Five stator cores stand one above the other in the 88 mm bore of an aluminium column, and this part keeps each pair of neighbours 12 mm apart. The cores are 87.9 mm across and solid from there inward to 76 mm; their coil ends stand up to 6 mm into the gap and reach 37.8 mm from the axis, with leads running close round them, and a 2 mm rod through the whole stack, 42 mm from the axis, sets the cores' angle. Some cores are magnets and others inductive position sensors, their heat must reach the column, the finished stack is potted in epoxy, and with four in each pump 1,600 are needed a year.

Everything inside 37.8 mm belongs to coils, so the spacer can only be a ring near the column's wall. Its bore is 80 mm, which leaves 2.2 mm outside the coil ends for the leads. Its outside is 87.92 mm, with 0.04 mm a side for adhesive.

The ring has to be non-magnetic. A mild steel one would bridge neighbouring cores and lead a magnet's flux into the position sensor next to it. Aluminium 6061 avoids that, passes heat to the column and expands with it.

A 2.1 mm hole takes the aligning rod. It runs near the middle of the 4 mm wall and keeps 0.9 mm of metal on either side; a thinner ring would soon break through there.

I turn the rings from tube, since a solid bar would lose most of its metal as chips, 1,600 times a year.

The part in build123d (millimetres):

```python
"""Core spacer."""

from build123d import *

CORE_R = 44
HOLDER_R = 40
CORE_GAP = 12
KEY_HOLE = 2.1
KEY_R = 42
GLUE = 0.04


def ring(bore, r, h, edge=0):
    return [(bore, 0, edge), (r, 0, edge), (r, h, edge), (bore, h, edge)]


CORE_SPACER = ring(HOLDER_R, CORE_R - GLUE, CORE_GAP, 0.3)


def corners(profile):
    """A half section's points, with its chamfers cut."""
    points = []
    for before, (r, z, *edge), after in zip(profile[-1:] + profile, profile, profile[1:] + profile[:1]):
        here = Vector(r, z)
        points += [here + (Vector(p[:2]) - here).normalized() * edge[0] for p in (before, after)] if any(edge) else [here]
    return [(p.X, p.Y) for p in points]


def section(profile, *grooves):
    with BuildSketch(Plane.XZ) as half:
        Polygon(*corners(profile), align=None)
        for groove in grooves:
            with Locations((groove.r, groove.z0)):
                Rectangle(5, groove.z1 - groove.z0, align=Align.MIN, mode=Mode.SUBTRACT)
    return half.sketch


def key_hole(z=0, depth=None):
    with Locations((-KEY_R, 0, z)):
        Hole(KEY_HOLE / 2, depth)


with BuildPart() as part:
    revolve(section(CORE_SPACER))
    key_hole()

result = part.part
```
